This shaft carries the driven roller of a hand mangle, and the gears at both ends. Positions are from the roller's middle.

- Beech roller, 600 mm long, with a 25.92 mm square hole. It goes on from one end and must not slip.
- Bearing slots 25.2 mm wide, from 326 to 354 mm on each side; up to 2.1 kN on each.
- Drive side: a gear with a 25.5 mm square hole from 354.3 to 380.3 mm brings in 206 Nm. Outside it a handwheel assembly with a 20 mm bore turns freely from 380.6 to 440.6 mm, then comes a 12 mm wide collar of the same bore.
- Far side: a gear with a 25 mm bore from 354.3 to 396.3 mm takes off 103 Nm through an 8 x 7 x 40 key.
- Greased, damp room; 400 a year.

Wood holds badly on a round shaft, so I start from bright square C45 bar of 26 mm and leave it square for 602 mm. It is driven 0.08 mm tight into the roller, and 206 Nm spreads over the full length with a peak of about 1.5 MPa.

The ends are turned to 24.95 mm journals. Torsion there is 16 x 206 Nm / (π x 24.95³) = 68 MPa.

On the drive side the bar's own flats return from 356 to 380 mm, milled to 25.4 mm. The gear slides on by hand. Peak pressure on its faces is about 40 MPa. Beyond it the shaft drops to 19.95 mm for the handwheel and collar, and ends at 456.9 mm.

The far journal has a 40 mm key seat, 4 mm deep. The key bears 103 Nm / 12.5 mm over 3 x 32 mm, or 86 MPa.

CAD program (FreeCAD, mm):

```python
"""Lower shaft."""

import FreeCAD as App
import Part
from FreeCAD import Vector

END_PLAY = 0.3
RUN = 0.05
ROLLER_L = 600
SQUARE = 26
JOURNAL_D, AXLE_D = 25, 20
SHOULDER_X = ROLLER_L / 2 + 1
KEY_W = 8
KEY_H = 7
KEY_SEAT = 4
COUPLING_KEY_L = 40  # in the coupling gears
FRAME_X = 339
PAD_OUT = 15
PAD_X = FRAME_X + PAD_OUT
FACE = 22
PINION_FACE = 24
GEAR_BOSS = 3
OUTPUT_BOSS = 2
OUTPUT_L = FACE + 2 * OUTPUT_BOSS
GEAR_X = PAD_X + END_PLAY
PINION_X = GEAR_X + OUTPUT_L + END_PLAY
GEAR_SQUARE, SQUARE_PLAY = 25.5, 0.1  # the output gear slides onto four flats that are milled on the bar's square
FLATS, SQUARE_X0, SQUARE_X1 = GEAR_SQUARE - SQUARE_PLAY, PAD_X + 2, GEAR_X + OUTPUT_L - END_PLAY
COUPLING_FACE, COUPLING_HUB = 26, 13
COUPLING_L = GEAR_BOSS + COUPLING_FACE + COUPLING_HUB
FAR_END = GEAR_X + COUPLING_L
HUB_L = 36
HUB_X = PINION_X + PINION_FACE
COLLAR_L = 12
COLLAR_X = HUB_X + HUB_L + END_PLAY
DRIVE_END = COLLAR_X + COLLAR_L + 4


def key_seat(d, z, length):
    """The room for a key on +x of a shaft, its middle at z."""
    x = d / 2 - KEY_SEAT
    r = KEY_W / 2
    h = length / 2 - r
    a, b = Vector(x, -r, z - h), Vector(x, r, z - h)
    c, d = Vector(x, r, z + h), Vector(x, -r, z + h)
    outline = Part.Wire([
        Part.Arc(a, Vector(x, 0, z - length / 2), b).toShape(),
        Part.LineSegment(b, c).toShape(),
        Part.Arc(c, Vector(x, 0, z + length / 2), d).toShape(),
        Part.LineSegment(d, a).toShape(),
    ])
    return Part.Face(outline).extrude(Vector(KEY_H, 0, 0))


def square_bar(side, z0, z1):
    return Part.makeBox(side, side, z1 - z0, Vector(-side / 2, -side / 2, z0))


def round_bar(d, z0, z1):
    return Part.makeCylinder(d / 2, z1 - z0, Vector(0, 0, z0))


KEY_X = GEAR_X + COUPLING_KEY_L / 2 + 0.5

# The drive end is +z.
shaft = square_bar(SQUARE, -SHOULDER_X, SHOULDER_X).multiFuse([
    # far journal
    round_bar(JOURNAL_D - RUN, -FAR_END, -SHOULDER_X),
    # drive journal, flats and axle
    round_bar(JOURNAL_D - RUN, SHOULDER_X, SQUARE_X0),
    square_bar(FLATS, SQUARE_X0, SQUARE_X1),
    round_bar(AXLE_D - RUN, SQUARE_X1, DRIVE_END),
])
end_edges = [
    e for e in shaft.Edges
    if e.CenterOfMass.z < -FAR_END + 0.01 or e.CenterOfMass.z > DRIVE_END - 0.01
]
shaft = shaft.makeChamfer(0.5, end_edges)

result = shaft.cut(key_seat(JOURNAL_D, -KEY_X, COUPLING_KEY_L))
Part.show(result)
```
